A robot backs against its charger, and sprung contacts there press on two metal strips at its rear. Design the strip; both are the same.
- Current: 3 A at 42 V.
- The robot may arrive 15 mm off to either side. The charger's contact, 6 wide, must still land on plain metal.
- Each strip lies in a bed 2 deep in a plastic block, cut to suit the strip. It must stand proud of the block.
- Two M3 countersunk screws hold it, 50 apart, and one of them carries the current to a cable behind.
- The two strips' centre lines are 20 apart, one above the other, and at least 6 of plastic must separate them.
- The block is 92 wide.
- Thousands of dockings, in rooms that are mopped.
- 600 a year.

Brass C260 conducts well and cuts cleanly by laser. Nickel plating, 8 µm, keeps the face from tarnishing, which would raise the contact resistance.

The strip is 3 mm thick: 2 mm lies in the bed and 1 mm stands out, so the charger's contact meets metal before plastic. That thickness also takes the whole countersink, and the screw heads end flush.

Between the two heads 43 mm of plain face remains, 21.6 mm either side of the middle. A contact 6 mm wide and 15 mm off centre reaches 18 mm, so it stays clear of them. The width of 12 mm leaves 8 mm between the strips. At 70 mm long, with full round ends, the strip runs 10 mm past each screw and has no corner to catch a contact.

The part in CadQuery (millimetres):

```python
"""Charging strip."""

import cadquery as cq

SIDES = (1, -1)  # left, right
CLEAR = {2.5: 2.9, 3: 3.4, 4: 4.5, 5: 5.5, 6: 6.6}  # ISO 273 clearance holes
SUNK = {3: 6.72, 4: 8.96, 5: 11.2, 6: 13.44}  # ISO 10642 countersinks


def both(*points):
    """The points, each with its mirror image across the robot's middle."""
    return [(side * x, *rest) for x, *rest in points for side in SIDES]


STRIP = (70, 12, 3)
STRIP_SCREW_X = 25

strip = (
    cq.Workplane("XY")
    .slot2D(*STRIP[:2])
    .extrude(STRIP[2])
    .faces(">Z")
    .workplane(origin=(0, 0, STRIP[2]))
    .pushPoints(both((STRIP_SCREW_X, 0)))
    .cskHole(CLEAR[3], SUNK[3], 90)
)

result = strip
```
